Lid over the chassis of an outdoor inspection robot; 50 a year. Datum: floor under the middle of the wheel axle, x toward the tower, front at −y, mm.

1. Fill the octagon (±278, ±292), (±209, ±365) from height 65 up. The next cover starts at x = 176.25.
2. Rest on four 10 mm spacers over M4 threads, tops at 154, at (−185, ±330) and (75, ±330).
3. Clear the left tyre: 170 diameter, x −274 to −224, axle at 85, rising 13.
4. Pass a 168 mm pedestal at (−40, 0), and stay below its top at 177 there.
5. Stay open under the tower, which starts at height 150 behind (45, 0), (66, ±277), (137, ±364).
6. Rear: M20 sensors at x ±114, height 104; lamps at 132, each with a 9 mm lead and M4 studs 40 either side.
7. Front: 20 mm spacers at x ±150, height 97.5; four 2.5 mm leads, bundled about x 0, height 119.

A shell this large at 50 a year suits vacuum forming: one form, 3 mm ASA that stands sun and rain, then paint. Forming asks for draft, so the walls lean 1.5°.

The risen tyre reaches 183. The top therefore humps to about 198 over the axle, which leaves some 12 mm under the wall, and falls to 154 at the ends. The tyre's outer face lies in the plane of the side wall, so an arch is routed there, up to 188.

Round the pedestal the top dips to 170, below the pedestal's own top, and a 172 mm hole leaves 2 mm all round. The four screws sit in flat spots at 157, which puts the 3 mm wall on the spacers at 154.

The tower's outline is routed out above 149.5, and the edge at x = 175.75 leaves a 0.5 mm seam. The sensor, lamp, spacer and lead holes are drilled in a jig.

The model, in FreeCAD:

```python
"""Deck cover."""

import math
import FreeCAD as App
import Part
from FreeCAD import Vector

HALF_WIDTH, HALF_LENGTH = 278, 365
CORNER_X, CORNER_Y, CORNER_R = 209, 292, 12  # the ends of the four corner chamfers
WALL = 3
DRAFT = 1.5  # on the formed covers
LEAN = math.tan(math.radians(DRAFT))
OVERRUN = 14  # a formed body runs this far past its trim line
GAP = 0.5  # between covers
RIM_Z = 65
DECK_CREST, DECK_END, DECK_CROWN_R, DECK_EDGE_R = 202, 154, 500, 8
SCOOP_Z, SCOOP_X, SCOOP_Y = 170, 97, 190  # the dish round the arm's foot: floor and half axes
DECK_SCREWS = [(x, side * 330) for x in (-185, 75) for side in (-1, 1)]
DECK_SPOT_Z, DECK_SPOT_D = 157, 14
ARCH_R = 103
SEAM_X = 176
TOWER_FOOT_Z = 150
BELLY_X, FLANK, TOWER_END_X, TOWER_END_R = 45, (66, 277), 137, 40  # the tower's arm side: its middle, its ends, and where the end face starts
FLANK_R = 30
LAMP_STUD = (4, 8)
MARKER_STUDS = [(-40, 0), (40, 0)]
SONAR_X = 114
SONAR_Z = 104
MARKER_Z = 132
SONAR_HOLE = 20.5
NOSE_LEADS = (119, 14)
NOSE_BAR, NOSE_BAR_Y, NOSE_BAR_Z = (456, 20, 15), -377, 90  # the steel bar that carries nose and corner casters: its straight length, width, height
NOSE_SPACER = (20, 20)  # between bar and cleat, through the deck's wall, and between bar and caster: diameter, length
NOSE_BOLT_Z = NOSE_BAR_Z + NOSE_BAR[2] / 2
WHEEL_R = 85
PANEL_Z = 138
PANEL_T = 10
PANEL_TOP = PANEL_Z + PANEL_T
CLEAT_SIZE = (40, 30, 50)
CLEAT_AT = (150, NOSE_BAR_Y + NOSE_BAR[1] / 2 + NOSE_SPACER[1] + CLEAT_SIZE[1] / 2)
ARM_X = -40
FOOT_D = 168
CLEAR = {2: 2.4, 2.5: 2.9, 3: 3.4, 4: 4.5, 5: 5.5, 6: 6.6, 8: 9, 10: 11, 12: 13}
DOWN = Vector(0, 0, -1)
UP = Vector(0, 0, 1)


def bore(at, along, d, depth):
    """A cutter for a drilled hole; it starts 1 mm outside the surface."""
    return Part.makeCylinder(d / 2, depth + 1, at - along, along)


def line(a, b):
    return Part.LineSegment(a, b).toShape()


def round_centre(corner, radius, n1, n2):
    """The centre of a corner's rounding, between sides with outward normals n1 and n2."""
    return corner - (n1 + n2) * (radius / (1 + n1.dot(n2)))


def round_edge(centre, radius, n1, n2):
    """The arc that runs from direction n1 to direction n2."""
    middle = (n1 + n2).normalize()
    return Part.Arc(centre + n1 * radius, centre + middle * radius, centre + n2 * radius).toShape()


def end_plane(end, x, z):
    """A point on the deck's front (-1) or rear (1) face, and the normal, which points outward."""
    return Vector(x, end * (HALF_LENGTH - (z - RIM_Z) * LEAN), z), Vector(0, end, LEAN).normalize()


def into(plane, d, depth=WALL + 2):
    at, normal = plane
    return bore(at, normal * -1, d, depth)


def lamp_holes(plane, d, studs):
    """For a lamp's lead and its studs."""
    at, normal = plane
    return [into(plane, d)] + [into((at + Vector(u, 0, 0), normal), CLEAR[LAMP_STUD[0]]) for u, _ in studs]


def arch_opening():
    x = -300
    foot_l, foot_r = Vector(x, -ARCH_R, 0), Vector(x, ARCH_R, 0)
    top_l, top_r = Vector(x, -ARCH_R, WHEEL_R), Vector(x, ARCH_R, WHEEL_R)
    sides = Part.makePolygon([top_l, foot_l, foot_r, top_r])
    arch = Part.Arc(top_r, Vector(x, 0, WHEEL_R + ARCH_R), top_l).toShape()
    return Part.Face(Part.Wire(sides.Edges + [arch])).extrude(Vector(12 - HALF_WIDTH - x, 0, 0))


def deck_block(by, z0, height):
    """The deck's plan, grown by the given amount at z0, drawn up with draft."""
    quarter = [(HALF_WIDTH, CORNER_Y), (CORNER_X, HALF_LENGTH)]
    half = quarter + [(-x, y) for x, y in quarter[::-1]]
    corners = [Vector(x, y, z0) for x, y in half + [(x, -y) for x, y in half[::-1]]]
    count = len(corners)
    normals = []
    for i in range(count):
        side = corners[(i + 1) % count] - corners[i]
        normals.append(Vector(side.y, -side.x, 0).normalize())
    centres = [round_centre(corners[i], CORNER_R, normals[i - 1], normals[i]) for i in range(count)]
    r0 = CORNER_R + by
    r1 = r0 - height * LEAN
    lift = Vector(0, 0, height)

    faces, bottom, top = [], [], []
    for i in range(count):
        c, after = centres[i], centres[(i + 1) % count]
        n1, n2 = normals[i - 1], normals[i]
        # conical corner
        slant = line(c + n1 * r0, c + lift + n1 * r1)
        faces.append(slant.revolve(c, UP, math.degrees(n1.getAngle(n2))))
        # flat side
        a, b = c + n2 * r0, after + n2 * r0
        d, e = c + lift + n2 * r1, after + lift + n2 * r1
        faces.append(Part.Face(Part.makePolygon([a, b, e, d, a])))
        bottom += [round_edge(c, r0, n1, n2), line(a, b)]
        top += [round_edge(c + lift, r1, n1, n2), line(d, e)]
    faces += [Part.Face(Part.Wire(bottom)), Part.Face(Part.Wire(top))]
    return Part.Solid(Part.Shell(faces))


def deck_roof(crest, fall, radius):
    """Everything under the deck's two slopes and its round crown."""
    x = -300
    slope = math.hypot(1, fall)
    centre_z = crest - radius * slope
    y, z = radius * fall / slope, centre_z + radius / slope
    end_z = crest - 400 * fall
    sides = Part.makePolygon([Vector(x, *p) for p in [(-y, z), (-400, end_z), (-400, 0), (400, 0), (400, end_z), (y, z)]])
    crown = Part.Arc(Vector(x, y, z), Vector(x, 0, centre_z + radius), Vector(x, -y, z)).toShape()
    return Part.Face(Part.Wire(sides.Edges + [crown])).extrude(Vector(600, 0, 0))


def oval(a, b, x, z):
    """An ellipse with its long half axis b along y."""
    return Part.Wire([Part.Ellipse(Vector(x, b, z), Vector(x - a, 0, z), Vector(x, 0, z)).toShape()])


def deck_body(inset=0):
    """The deck as a solid: a hump over the wheel, and a dish in which the arm stands."""
    fall = (DECK_CREST - DECK_END) / HALF_LENGTH
    crest, widen = DECK_CREST - inset * math.hypot(1, fall), inset * math.tan(math.pi / 8)
    body = deck_block(OVERRUN * LEAN - inset, RIM_Z - OVERRUN, 170)
    body = body.common(deck_roof(crest, fall, DECK_CROWN_R - inset))
    # the rim of the top, without the two lines across it where the crown meets the slopes
    rim = [e for e in body.Edges if e.BoundBox.ZMin > 100 and e.BoundBox.XLength < 500]
    body = body.makeFillet(DECK_EDGE_R - inset, rim)
    scoop = Part.makeLoft([oval(SCOOP_X + widen + k, SCOOP_Y + 0.57 * widen + 2 * k, ARM_X, SCOOP_Z - inset + k) for k in (0, 40)], True, True)
    body = body.cut(scoop)
    for x, y in DECK_SCREWS:
        body = body.cut(Part.makeCone(DECK_SPOT_D / 2 + widen, DECK_SPOT_D / 2 + widen + 8, 8, Vector(x, y, DECK_SPOT_Z - inset)))
    return body


def rear_planes(z):
    return [end_plane(1, side * SONAR_X, z) for side in (-1, 1)]


def deck_holes():
    screws = [bore(Vector(x, y, DECK_SPOT_Z), DOWN, CLEAR[4], WALL + 1) for x, y in DECK_SCREWS]
    rear = [into(p, SONAR_HOLE) for p in rear_planes(SONAR_Z)] + [hole for p in rear_planes(MARKER_Z) for hole in lamp_holes(p, 10, MARKER_STUDS)]
    front = [into(end_plane(-1, side * CLEAT_AT[0], NOSE_BOLT_Z), NOSE_SPACER[0] + 2) for side in (-1, 1)] + [into(end_plane(-1, 0, NOSE_LEADS[0]), NOSE_LEADS[1])]
    return screws + rear + front


def tower_footprint(z, by=1):
    """The plan of the tower's inner half, grown all round; its end faces lean in from the seam."""
    start = Vector(SEAM_X + OVERRUN, HALF_LENGTH + OVERRUN * LEAN, z)
    corner = Vector(TOWER_END_X, HALF_LENGTH + (TOWER_END_X - SEAM_X) * LEAN, z)
    flank = Vector(FLANK[0], FLANK[1], z)
    end_normal = Vector(-LEAN, 1, 0).normalize()
    along = (corner - flank).normalize()
    flank_normal = Vector(-along.y, along.x, 0)

    # the belly is one wide arc through both flanks
    bulge = FLANK[0] - BELLY_X
    belly_r = (FLANK[1] ** 2 + bulge ** 2) / (2 * bulge)
    belly = Vector(BELLY_X + belly_r, 0, z)

    end_centre = round_centre(corner, TOWER_END_R, end_normal, flank_normal)
    # the flank's rounding touches the straight side and the belly
    q = flank - flank_normal * FLANK_R - belly
    b = q.dot(along)
    t = -b - math.sqrt(b ** 2 - q.dot(q) + (belly_r - FLANK_R) ** 2)
    flank_centre = belly + q + along * t
    belly_normal = (flank_centre - belly).normalize()

    first = start + end_normal * by
    last = belly + belly_normal * (belly_r + by)
    half = [
        line(first, end_centre + end_normal * (TOWER_END_R + by)),
        round_edge(end_centre, TOWER_END_R + by, end_normal, flank_normal),
        line(end_centre + flank_normal * (TOWER_END_R + by), flank_centre + flank_normal * (FLANK_R + by)),
        round_edge(flank_centre, FLANK_R + by, flank_normal, belly_normal),
    ]
    other = [e.mirror(Vector(0, 0, 0), Vector(0, 1, 0)) for e in half]
    front = Part.Arc(last, Vector(BELLY_X - by, 0, z), Vector(last.x, -last.y, z)).toShape()
    back = line(Vector(first.x, -first.y, z), first)
    return Part.Face(Part.Wire(Part.sortEdges(half + [front] + other + [back])[0]))


cover = deck_body().cut(deck_body(WALL))
cover = cover.common(Part.makeBox(SEAM_X - GAP / 2 + 300, 800, 220 - RIM_Z, Vector(-300, -400, RIM_Z)))
cover = cover.cut(tower_footprint(TOWER_FOOT_Z - GAP).extrude(Vector(0, 0, 220 - TOWER_FOOT_Z + GAP)))
cover = cover.cut(Part.makeCylinder((FOOT_D + 4) / 2, 220 - PANEL_TOP, Vector(ARM_X, 0, PANEL_TOP)))
cover = cover.cut(arch_opening())
cover = cover.cut(deck_holes())

result = cover.removeSplitter()
Part.show(result)
```
